One shaft links the front and rear handles of a desk telegraph and holds them where they are left. Distances are from the middle of the head.

- Bearings: 6 mm reamed holes, from 11.7 to 12.9 mm each side.
- Handles: hubs 3.04 mm thick, inner faces at 15.8 mm. Their holes are 4.6 mm with two flats 3.6 mm apart; across the flats, hole and shaft can stray 0.13 mm together. Both handles must point the same way.
- An M2.5 x 6 screw clamps each hub.
- Against the bearings' inner faces: a 1 mm nylon washer at the rear, a 1.6 mm PTFE one in front, both 6.4 x 12 mm.
- Spring: 10 mm outside, 8.2 mm inside, 23.5 mm free, 1.3 N/mm. It rests on the front washer and should push with about 6 N.
- Friction on the nylon must hold 4.9 N mm.
- Lengths can stray 0.3 mm; the shaft must stay captive with the handles off.
- 1,500 a year.

Free-cutting C360 brass rod suits a small part that is turned, tapped and milled. The journals are 5.93 mm, 0.07 mm under the bearings.

A collar 12 mm across and 2 mm thick runs on the nylon washer. In front of it 18.8 mm is left for the spring, which is squeezed by 4.7 mm and gives 6 N. At a friction of 0.2 and a mean radius of 4.74 mm the collar holds 5.7 N mm.

A 7.5 mm guide inside the spring stops 0.4 mm short of the PTFE washer. That is more than the lengths can stray, yet it keeps the shaft captive.

Each end is a 4.55 mm tenon with flats 3.47 mm apart, which is the full 0.13 mm under the hub's, so any handle goes on. The flats at both ends are parallel, but this play still lets each handle turn about 2.6 degrees either way, so the two could end up 5 degrees apart. Both handles must therefore lie against one straight edge while their screws are tightened. The tenons are 2.8 mm long, shorter than the hubs, so the screws clamp the hubs on the shoulders. About 0.5 mm of wall remains between thread and flats.

CAD program (OpenSCAD, mm):

```openscad
// Spindle. Its +z points to the front.

$fn = 96;

DRUM_L = 21;
RIM_H = 4.5;
RECESS_H = 2.4;
WALL_T = 1.2;
BEARING_D = 6;  // reamed
HANDLE_GAP = 0.8;
SPINDLE_D = BEARING_D - 0.07;
KEY_D = 4.6;  // the hubs' broached holes, with two flats
KEY_FLATS = 3.6;
KEY_PLAY = 0.13;  // across the flats, as much as hub and tenon can stray together; the screws clamp the hubs fast
TENON_D = KEY_D - 0.05;
TENON_FLATS = KEY_FLATS - KEY_PLAY;
TENON_L = 2.8;
SPINDLE_LEAD = 0.2;  // chamfers on tenons and journals
PIVOT_D = 2.5;
PIVOT_PITCH = 0.45;
PIVOT_TAP = 7;
PIVOT_DRILL = 9;
THRUST_D = 12;  // the collar and the spring's guide keep the spindle between the bearings
THRUST_L = 2;
GUIDE_D = 7.5;
END_PLAY = 0.4;  // at the guide's shoulder, more than the 0.3 that the lengths can stray together
PTFE_T = 1.6;  // under the spring
NYLON_T = 1;  // under the collar
WALL_H = RECESS_H - WALL_T;
HUB_H = RIM_H + HANDLE_GAP;
SHOULDER_L = DRUM_L + 2 * HUB_H;  // the screws clamp the hubs on these shoulders
WALL_Y = DRUM_L / 2 + WALL_H;  // the bearings' inner faces, from the middle of the head
SPRING_Y = PTFE_T - WALL_Y;  // the spring's front end
THRUST_Y = WALL_Y - NYLON_T;  // the collar's rear face
SPRING_L = THRUST_Y - THRUST_L - SPRING_Y;
DRILL_POINT = tan(31);  // 118 degree drills
eps = 0.01;

// A blind hole from z = 0 upward, with the drill's point.
module drilled(d, depth) {
    rotate_extrude()
        polygon([
            [0, -eps],
            [d / 2, -eps],
            [d / 2, depth],
            [0, depth + d / 2 * DRILL_POINT]
        ]);
}

// A centred cylinder with both ends chamfered.
module journal(d, length) {
    hull() {
        cylinder(h = length - 2 * SPINDLE_LEAD, d = d, center = true);
        cylinder(h = length, d = d - 2 * SPINDLE_LEAD, center = true);
    }
}

// Both tenons, as one bar with two flats.
module tenons() {
    length = SHOULDER_L + 2 * TENON_L;
    intersection() {
        journal(TENON_D, length);
        cube([2 * TENON_D, TENON_FLATS, length + 1], center = true);
    }
}

module pivot() {
    drilled(PIVOT_D - PIVOT_PITCH, PIVOT_DRILL);
    translate([0, 0, -eps])
        cylinder(h = PIVOT_TAP + eps, d = PIVOT_D);
}

module spindle() {
    difference() {
        union() {
            journal(SPINDLE_D, SHOULDER_L);
            tenons();
            translate([0, 0, -THRUST_Y]) {
                cylinder(h = THRUST_L, d = THRUST_D);
                cylinder(h = THRUST_L + SPRING_L - END_PLAY, d = GUIDE_D);
            }
        }
        for (end = [0, 1])
            mirror([0, 0, end])
                translate([0, 0, -SHOULDER_L / 2 - TENON_L])
                    pivot();
    }
}

spindle();
```
